Inside a robot's elbow a small motor drives the forearm's roll by a belt. It needs a bracket that holds it off the front wall, with the pulley in between.

Datum: the motor's axis, y upward, z forward from the motor's face. The motor is 40 mm square, with a Ø30 × 2.5 spigot and holes for M3 on Ø46, on the diagonals. The wall is at z 28. It has upright slots for M3 screws from its far side, at x ±27, y −2.5 and −11.5, which give 1.5 mm of travel either way to set the belt. The pulley, Ø34 over its flanges, fills z 8 to 23, and its belt runs straight up.

The elbow is 82 mm wide inside. Its floor lies 23 mm below the axis, with lower corners of R20. On the +x side a ledge juts in from the side wall to x 25, with its underside at y 5. Belt pull peaks at 19 N and the motor weighs 0.56 kg. 300 a year.

The bracket must straddle a pulley and leave the way up free for the belt. So it is a 6 mm plate at the motor with two legs, 22 mm long, that reach the wall beside the pulley. The legs stand 44 mm apart, 5 mm clear of the pulley's flanges on each side.

It is milled from one block of 6061, legs up. Plate and leg ends are then parallel without any joint, and the shaft stands square to the wall.

Each leg is 10 mm thick and carries two M3 threads in its end, one above the other, so the four screws from outside also resist the motor's overhang. The slots are in the wall, so the bracket has plain threads.

The plate has a Ø30 bore for the spigot and four M3 threads. Its lower edge is 20 mm below the axis and slopes up at the sides. With the belt's travel it stays clear of the floor and its round corners. The legs and the wide part of the plate end at y 2, so at the top of the travel they still pass more than 1 mm under the ledge. Above them the plate is 40 mm wide, 5 mm clear of the ledge's side.

The part in build123d (millimetres):

```python
"""J4 motor bracket."""

import math
from types import SimpleNamespace as Sizes
from build123d import *

LEAD_IN = 0.5
PITCH = {2: 0.4, 3: 0.5, 4: 0.7, 5: 0.8, 8: 1, 10: 1}  # M8 and M10 are fine threads
POINT = 0.5 / math.tan(math.radians(70))  # a drill's point for each mm of its diameter
FRAME = {  # servo motor frames
    60: Sizes(side=60, corner=7, flange=6, circle=70, m=4, spigot=(50, 3), shaft=(14, 30), cap=(48, 22)),
    40: Sizes(side=40, corner=6.5, flange=4, circle=46, m=3, spigot=(30, 2.5), shaft=(8, 25), cap=(31, 18))}
PLATE = 6
BRACKET_LEG = 22
BRACKET_LEGS = (-27, 27)
BRACKET_ROWS = (-2.5, -11.5)
BRACKET_HOLES = [(y, z) for y in BRACKET_LEGS for z in BRACKET_ROWS]


def top(z):
    return Plane.XY.offset(z), Vector(0, 0, 1)


def on(side, points, lift=0):
    """Places on a side, with their Z out of the metal."""
    plane, out = side
    return [Plane(plane.from_local_coords(p) + out * lift, plane.x_dir, out).location for p in points]


def polar(radius, angle, centre=(0, 0)):
    return centre[0] + radius * math.cos(math.radians(angle)), centre[1] + radius * math.sin(math.radians(angle))


def ring(pattern, centre=(0, 0), start=None):
    d, count = pattern
    return [polar(d / 2, (180 / count if start is None else start) + 360 * k / count, centre) for k in range(count)]


def rounded(points, radius, grow=0):
    """A polygon, counter-clockwise, with its sides moved out by grow and its corners rounded (one radius, or one for each)."""
    radii = radius if isinstance(radius, (list, tuple)) else [radius] * len(points)
    points, bends = [Vector(p) for p in points], []
    for a, b, c, r in zip(points[-1:] + points, points, points[1:] + points[:1], radii):
        u, v = (b - a).normalized(), (c - b).normalized()
        turn = math.atan2(u.cross(v).Z, u.dot(v))
        out = Vector(u.Y + v.Y, -u.X - v.X).normalized()
        b, r = b + out * (grow / math.cos(turn / 2)), r + grow * math.copysign(1, turn)
        reach = r * abs(math.tan(turn / 2))
        bends.append((b - u * reach, b - out * math.copysign(r / math.cos(turn / 2) - r, turn), b + v * reach))
    with BuildSketch() as outline:
        with BuildLine():
            for bend, after in zip(bends, bends[1:] + bends[:1]):
                ThreePointArc(*bend)
                Line(bend[2], after[0])
        make_face()
    return outline.face()


def box(x0, x1, y0, y1, radius, grow=0):
    return rounded([(x0, y0), (x1, y0), (x1, y1), (x0, y1)], radius, grow)


def centred(wide, high, radius, grow=0, centre=(0, 0)):
    return box(centre[0] - wide / 2, centre[0] + wide / 2, centre[1] - high / 2, centre[1] + high / 2, radius, grow)


def turned(profile):
    """A solid about Z from its (radius, z) outline."""
    return Solid.revolve(Face(Wire.make_polygon([(r, 0, z) for r, z in profile])), 360, Axis.Z)


def pocket(side, outlines, depth):
    extrude([side[0] * o for o in outlines], amount=depth, dir=-side[1], mode=Mode.SUBTRACT)


def holes(side, points, profile):
    add([place * turned([(0, 0), *profile]) for place in on(side, points)], mode=Mode.SUBTRACT)


def seat(side, centre, d, depth):
    """A fine-bored seat with a lead-in."""
    holes(side, [centre], [(d / 2 + LEAD_IN, 0), (d / 2, -LEAD_IN), (d / 2, -depth), (0, -depth)])


def tapped(side, points, m, grip):
    """Threads for screws that go in by grip: the tap goes two pitches further, the drill four."""
    pitch, core = PITCH[m], m - PITCH[m]
    holes(side, points, [(m / 2, 0), (m / 2, -grip - 2 * pitch), (core / 2, -grip - 2 * pitch), (core / 2, -grip - 4 * pitch), (0, -grip - 4 * pitch - POINT * core)])


def bracket_outline():
    return rounded([(-19, -20), (19, -20), (32, -13.5), (32, 2), (20, 2), (20, 20), (-20, 20), (-20, 2), (-32, 2), (-32, -13.5)], [6, 6, 3, 3, 6, 3, 3, 6, 3, 3])


high = PLATE + BRACKET_LEG
with BuildPart() as bracket:
    extrude(bracket_outline(), amount=high, dir=(0, 0, 1))
    pocket(top(high), [centred(44, 70, 7)], BRACKET_LEG)
    seat(top(PLATE), (0, 0), FRAME[40].spigot[0], PLATE + 0.5)
    tapped(top(PLATE), ring((FRAME[40].circle, 4)), 3, PLATE + 0.5)
    tapped(top(high), BRACKET_HOLES, 3, 7)

result = bracket.part
```
